Turners set a lathe tool's height by running this nut along an upright stud on the tool holder. The nut rests on top of the tool post and carries the holder. Distances are from the stud's axis.
- Stud: M10 × 1, standing 35 mm above the holder, with a 0.7 mm end chamfer.
- Post: its flat top begins 9 mm from the axis. The nut must overlap it by at least 4 mm of flat face.
- Neighbouring screws: the nearest faces stand 15.5 mm from the axis and rise past the nut, which must turn freely between them.
- Above it: a washer 15 mm across, 0.2 mm thick when flat, and a lock nut 8.4 mm high that jams down with up to 8,700 N.
- Travel: at least 15 mm with both nuts fully on the thread.
- Turned by oily fingers, lifting 9 N, to within 0.05 mm of height.
- Coolant and chips; 8,000 a year.

Diameter comes first. The flat face must reach 13 mm from the axis and the rim must stay inside 15.5 mm. At 29 mm across, the rim is at 14.5 mm and passes the screws with 1 mm to spare. Behind a 0.7 mm chamfer the flat reaches 13.8 mm, an overlap of 4.8 mm.

Thickness costs travel. At 6 mm, 35 − 0.7 − 6 − 0.2 − 8.4 leaves 19.7 mm with the washer flat. Between its 0.3 mm countersinks the nut keeps 5.4 mm of thread. Taking half that cylinder as sheared, 8,700 / (π × 10 × 5.4 / 2) is about 103 MPa, so free-cutting steel is strong enough.

It is turned from bar, with the bearing face and thread cut in one chucking so that they run square. A diamond knurl, 60 grooves of each hand and 0.3 mm deep, gives oily fingers their grip. The rim chamfers keep the knurl's ends from being sharp. Blackening holds an oil film against rust.

The model, in FreeCAD:

```python
"""Height nut."""

import FreeCAD as App
import Part
from FreeCAD import Vector

COUNTERSINK = 0.3  # a side, on both faces
STUD_D = 10
NUT_D, NUT_HEIGHT, NUT_CHAMFER = 29, 6, 0.7
KNURL_TEETH, KNURL_ANGLE, KNURL_DEPTH = 60, 30, 0.3


def circles(shape, radius):
    return [e for e in shape.Edges
            if isinstance(e.Curve, Part.Circle) and abs(e.Curve.Radius - radius) < 1e-6]


nut = Part.makeCylinder(NUT_D / 2, NUT_HEIGHT).cut(Part.makeCylinder(STUD_D / 2, NUT_HEIGHT))
nut = nut.makeChamfer(NUT_CHAMFER, circles(nut, NUT_D / 2))
nut = nut.makeChamfer(COUNTERSINK, circles(nut, STUD_D / 2))

# Knurl: helical V grooves of both hands, drawn straight
vee = Part.Face(Part.makePolygon([
    Vector(KNURL_DEPTH, 0, -NUT_HEIGHT),
    Vector(0, KNURL_DEPTH, -NUT_HEIGHT),
    Vector(-KNURL_DEPTH, 0, -NUT_HEIGHT),
    Vector(0, -KNURL_DEPTH, -NUT_HEIGHT),
    Vector(KNURL_DEPTH, 0, -NUT_HEIGHT),
]))
bar = vee.extrude(Vector(0, 0, 2 * NUT_HEIGHT))
for lean in (KNURL_ANGLE, -KNURL_ANGLE):
    across = App.Placement(Vector(NUT_D / 2, 0, NUT_HEIGHT / 2),
                           App.Rotation(Vector(1, 0, 0), lean))
    groove = bar.transformed(across.toMatrix())
    nut = nut.cut([groove.rotated(Vector(0, 0, 0), Vector(0, 0, 1), i * 360 / KNURL_TEETH)
                   for i in range(KNURL_TEETH)])

result = nut.removeSplitter()
Part.show(result)
```
